- Carries the driven magnets on top of a disposable vessel's stirrer shaft. Matching magnets outside a closed dome turn it.
- Datum: the top of the shaft bearing, z upwards.
- Four magnets, 15 mm across and 8 mm thick, must stand 15 mm from the axis with their upper faces at z 13.5.
- Polystyrene shaft: 10 mm across with a flat 4 mm from the axis, ending at z 13.5.
- The bearing's inner ring is 15.1 mm across. Beyond 11 mm radius a fixed part rises to z 2.
- The dome's inside is 52.2 mm across, its ceiling at z 16. A welded cap, 1.5 mm thick, also has to fit over the hub.
- Loads, estimated: 0.54 N m at slip, 48 N of upward pull.
- Culture vapour must not reach the magnets. Irradiated once.
- One per vessel: 500 a year with new stations, plus some tens per station.

Hub, shaft and cap have to be fused together, so the hub is polystyrene like the shaft. Injection moulding suits the number of vessels.

Everything opens upward. Four pockets, 15.24 mm across at the floor and slightly wider at the mouth, take the magnets. Material between them is cored out to 8 mm depth, which leaves walls of about 2 mm that cool evenly. The mould then needs no slides.

The body is 49 mm across, which leaves 1.6 mm to the dome for the cap's skirt and running clearance. Its underside is at z 4, 2 mm above the fixed part. Only a 14.4 mm boss reaches down, and it lands on the bearing's inner ring without touching the outer one.

The D-shaped bore takes the torque on the shaft's flat, while solvent fuses the two. The bore runs right through the hub, so this joint has to be tight all round the shaft. With it, the pockets' closed floor and the welded cap seal the magnets in.

The model, in CadQuery:

```python
"""Magnet hub. Holds four N42 magnets of alternating poles; the driving ones pull them with 48 N, and they slip at 0.54 N m

Heights count from the vessel's foot: the top of the shaft bearing, the brief's z 0, is at z 442 here.
"""

from math import radians, tan
import cadquery as cq

DRAFT = tan(radians(0.55))
BEARING_Z = 434
HUB_Z = 447.5
HUB_R = 24.5
MAGNET = (15, 8)
MAGNET_R = 15
MAGNETS = 4
JOURNAL_D = 10
FLAT = 1


def ring(radius, count, z=0, start=0):
    return [
        cq.Location((0, 0, 0), (0, 0, 1), start + 360 / count * k) * cq.Location((radius, 0, z))
        for k in range(count)
    ]


def spun(profile):
    """The solid that corners (r, z) sweep about z."""
    return cq.Workplane("XZ").polyline(profile).close().revolve(360, (0, 0, 0), (0, 1, 0))


SHAFT_TOP = HUB_Z + MAGNET[1]


def d_core(d, low, high):
    """The room for a shaft with a flat; it widens upward."""
    core = spun([(0, low), (d / 2 + 0.02, low), (d / 2 + 0.02 + (high - low) * DRAFT, high), (0, high)])
    flat = (
        cq.Workplane("YZ")
        .polyline([(d / 2 - FLAT + 0.02, low), (d, low), (d, high), (d / 2 - FLAT + 0.02 + (high - low) * DRAFT, high)])
        .close()
        .extrude(d, both=True)
    )
    return core.cut(flat)


HUB_OUT = [(0, BEARING_Z + 8), (7.2, BEARING_Z + 8), (7.3, HUB_Z - 1.5), (HUB_R - 0.1, HUB_Z - 1.5), (HUB_R, SHAFT_TOP), (0, SHAFT_TOP)]

gaps = (
    cq.Sketch()
    .circle(HUB_R - 2)
    .circle(7, mode="s")
    .push(ring(MAGNET_R, MAGNETS))
    .circle(MAGNET[0] / 2 + 1.8, mode="s")
    .reset()
    .vertices()
    .fillet(0.8)
)
coring = (
    cq.Workplane(cq.Plane(origin=(0, 0, SHAFT_TOP), xDir=(1, 0, 0), normal=(0, 0, -1)))
    .placeSketch(gaps)
    .extrude(MAGNET[1], taper=1)
)
pocket = spun([(0, -0.2), (MAGNET[0] / 2 + 0.12, -0.2), (MAGNET[0] / 2 + 0.2, MAGNET[1]), (0, MAGNET[1])])

# the lower rim of the disc is the third narrowest circle
hub = spun(HUB_OUT).edges("%CIRCLE").edges(cq.selectors.RadiusNthSelector(2)).fillet(1)
for place in ring(MAGNET_R, MAGNETS, HUB_Z):
    hub = hub.cut(cq.Workplane(obj=pocket.val().moved(place)))
hub = hub.cut(coring).cut(d_core(JOURNAL_D, BEARING_Z + 8, SHAFT_TOP))

result = hub
```
